A cleaning robot's cross beams are aluminium tubes, 26 × 76 mm inside with 2 mm walls. Their ends need closing, and the front ones must also carry the lugs of the brush head. Design one block for all four ends, 1,200 a year.

Take the lug's bearing face as datum, with heights from the beam's middle. The tube ends 1 mm short of that face and must not touch the lug. Two M8 screws enter from the face at heights +16 and -16. Two M6 bolts cross the tube's 30 mm width at +25 and -25, 17 mm in from the face.

The lugs belong to a welded frame, so the block has to shift up to 1 mm along the tube, and slightly up or down, before it is tightened. The worst load is 29.6 N m of pitching moment plus a 236 N push rearward. It gets wet, and the lugs slide over it during assembly.

The tube walls can't hold M8 threads, so the block is solid 6061: sawn from flat bar, milled to width, drilled, tapped and anodised.

It measures 25.7 × 75.4 mm, which leaves 0.15 mm on each wide side and 0.3 mm above and below. It is 25 mm long. The M8 threads are 16 mm deep, twice their diameter, and their drill points stay inside the block.

The cross holes are 8 mm for M6 bolts, which gives 1 mm of float each way along the tube; vertically the tube limits it to 0.3 mm. They are 50 mm apart, so the pitching moment puts 29.6 / 0.05 = 592 N along each bolt, and the push adds 118 N. An M6 bolt carries that easily.

The float uses up the gap at the tube's end: with the block shifted the full 1 mm inward, its face lies flush with the tube and the lug touches it. No shape of the block can cure that, so the beams' designer is asked to cut the tubes back 1 mm more at each end, to 2 mm short of the datum, which leaves 1 mm at full shift. The block suits the shorter tube as it is: its bolts then cross 15 mm from the tube's end, still 2.5 times their diameter.

The price of the large holes is a 1 mm wall between each one and the M8 thread beside it. Chamfers of 1 mm lead the block into the tube and the lug over its face. The rear blocks are identical, and their M8 threads stay empty.

The model, in OpenSCAD:

```openscad
// End block. Bolted into a cross beam: the front ones carry the head's lugs, and the M8 threads of the rear ones stay empty.
// The lug bears on the face at z = 0, and the block runs into the tube along -z; heights from the beam's middle lie along y.

$fn = 96;
eps = 0.01;

SIDES = [-1, 1];  // the two sides of the beam's middle, in height
PITCH = 1.25;  // ISO 261 coarse, M8
FRAME_Z = 100;
AXLE_Z = 75;
BLOCK_W = 25.7;
BLOCK_H = 75.4;
BLOCK_L = 25;
BLOCK_LEAD = 1;
BLOCK_TAP = 16;
// heights from the middle of the beam, and depth from the bearing face
BLOCK_M8 = 16;
BLOCK_BOLT = FRAME_Z - AXLE_Z;
BLOCK_BOLT_IN = 17;
BLOCK_HOLE = 8;  // an end block floats 1 mm each way on its M6 bolts to meet the head's lugs, and is tightened after them

function core_depth(pitch, depth) = depth + 3 * pitch;

// A tapped hole down from z = 0, whose core ends in the drill's point.
module tapped(d, pitch, depth) {
    core_r = round((d - pitch + 0.01) * 10) / 20;
    core_end = core_depth(pitch, depth);
    rotate_extrude()
        polygon([
            [0, eps],
            [0, -core_end - core_r / tan(59)],
            [core_r, -core_end],
            [core_r, -depth],
            [d / 2, -depth],
            [d / 2, eps]
        ]);
}

// Shuts a beam's end and takes two M8 screws; its chamfers lead it into the tube, and the lugs over it.
module beam_block() {
    difference() {
        rotate([90, 0, 0])
            linear_extrude(BLOCK_H, center = true)
                translate([0, -BLOCK_L / 2])
                    hull() {
                        square([BLOCK_W - 2 * BLOCK_LEAD, BLOCK_L], center = true);
                        square([BLOCK_W, BLOCK_L - 2 * BLOCK_LEAD], center = true);
                    }
        for (s = SIDES)
            translate([0, s * BLOCK_M8, 0])
                tapped(8, PITCH, BLOCK_TAP);
    }
}

difference() {
    beam_block();
    for (s = SIDES)
        translate([0, s * BLOCK_BOLT, -BLOCK_BOLT_IN])
            rotate([0, 90, 0])
                cylinder(d = BLOCK_HOLE, h = BLOCK_W + 2 * eps, center = true);
}
```
